- One sheet of the stator core in a three-phase outrunner; 73 are bonded into a stack 15 mm high.
- Inside: a carrier of 99.96 mm diameter, with a 3 mm key pin centred at 50 mm radius, 45° from the lead exit.
- Outside: 42 magnets on a 131 mm bore, which need a 0.5 mm air gap.
- Coils: 36, at 10° pitch, one centred on the 45° line. Each has five turns of 1.81 mm wire in a single layer, wound in through the slot mouths.
- Insulation 0.2 mm thick covers the slot walls.
- Flux about 0.1 mWb a pole, alternating at 1,050 Hz at 3,000 rpm.
- Torque on the core: 14 N m at most.
- Sheets a year: 109,500.

At 1,050 Hz eddy currents rule out thick sheet, so each is 0.2 mm of electrical steel. The listed M270-35A is a 0.35 mm grade, so the strip to order is NO20-13. Steel fills 14.6 of the stack's 15 mm.

Over 100,000 identical sheets a year justify a stamping die. It cuts bore and outline in one stroke, so that they run true to each other and the gap stays even.

Teeth are 4.6 mm wide: 0.1 mWb / (4.6 × 14.6 mm) is 1.5 T. The yoke carries half the flux through 2.7 mm, at 1.3 T. Shoes 8 mm wide keep the coils in, yet leave a 2.7 mm mouth after coating, which the wire passes.

The 3.1 mm key notch lies behind a tooth, where the flux divides and the yoke has steel to spare.

The model, in FreeCAD:

```python
"""Lamination."""

import FreeCAD as App
import Part
from FreeCAD import Vector
from math import asin, cos, degrees, radians, sin, sqrt

CORE_D, CORE_BORE, YOKE_D = 130, 100, 105.4
SHEET_T = 0.2
TEETH, TOOTH_W, SHOE_W, SHOE_X = 36, 4.6, 8, 63.8  # the coated slot mouth is 2.7 wide
TOOTH_PITCH = 360 / TEETH
FIRST_TOOTH = -1.5 * TOOTH_PITCH
KEY_NOTCH_D = 3.1
KEY_ANGLE = 45


def polar(r, angle, z=0):
    return Vector(r * cos(radians(angle)), r * sin(radians(angle)), z)


def core_outline():
    """Yoke, teeth and shoes."""
    root_x = sqrt((YOKE_D / 2) ** 2 - (TOOTH_W / 2) ** 2)
    tip_x = sqrt((CORE_D / 2) ** 2 - (SHOE_W / 2) ** 2)
    # one side of a tooth along +x, from the yoke to the tip
    side = [
        (root_x, TOOTH_W / 2),
        (SHOE_X, TOOTH_W / 2),
        (SHOE_X, SHOE_W / 2),
        (tip_x, SHOE_W / 2),
    ]
    edges = []
    for i in range(TEETH):
        angle = FIRST_TOOTH + i * TOOTH_PITCH
        turn = App.Rotation(Vector(0, 0, 1), angle)
        next_turn = App.Rotation(Vector(0, 0, 1), angle + TOOTH_PITCH)
        up = [turn.multVec(Vector(x, -y, 0)) for x, y in side]
        down = [turn.multVec(Vector(x, y, 0)) for x, y in reversed(side)]
        next_root = next_turn.multVec(Vector(root_x, -TOOTH_W / 2, 0))

        edges += [Part.LineSegment(a, b).toShape() for a, b in zip(up, up[1:])]
        edges.append(Part.Arc(up[-1], polar(CORE_D / 2, angle), down[0]).toShape())
        edges += [Part.LineSegment(a, b).toShape() for a, b in zip(down, down[1:])]
        slot_middle = polar(YOKE_D / 2, angle + TOOTH_PITCH / 2)
        edges.append(Part.Arc(down[-1], slot_middle, next_root).toShape())
    return Part.Wire(edges)


def bore_outline():
    """Bore with the key notch."""
    half_angle = degrees(2 * asin(KEY_NOTCH_D / 2 / CORE_BORE))
    start = polar(CORE_BORE / 2, KEY_ANGLE + half_angle)
    end = polar(CORE_BORE / 2, KEY_ANGLE - half_angle)
    bore = Part.Arc(start, polar(CORE_BORE / 2, KEY_ANGLE + 180), end)
    notch = Part.Arc(end, polar((CORE_BORE + KEY_NOTCH_D) / 2, KEY_ANGLE), start)
    return Part.Wire([bore.toShape(), notch.toShape()])


sheet = Part.Face(core_outline()).extrude(Vector(0, 0, SHEET_T))
sheet = sheet.cut(Part.Face(bore_outline()).extrude(Vector(0, 0, SHEET_T)))

result = sheet
Part.show(result)
```
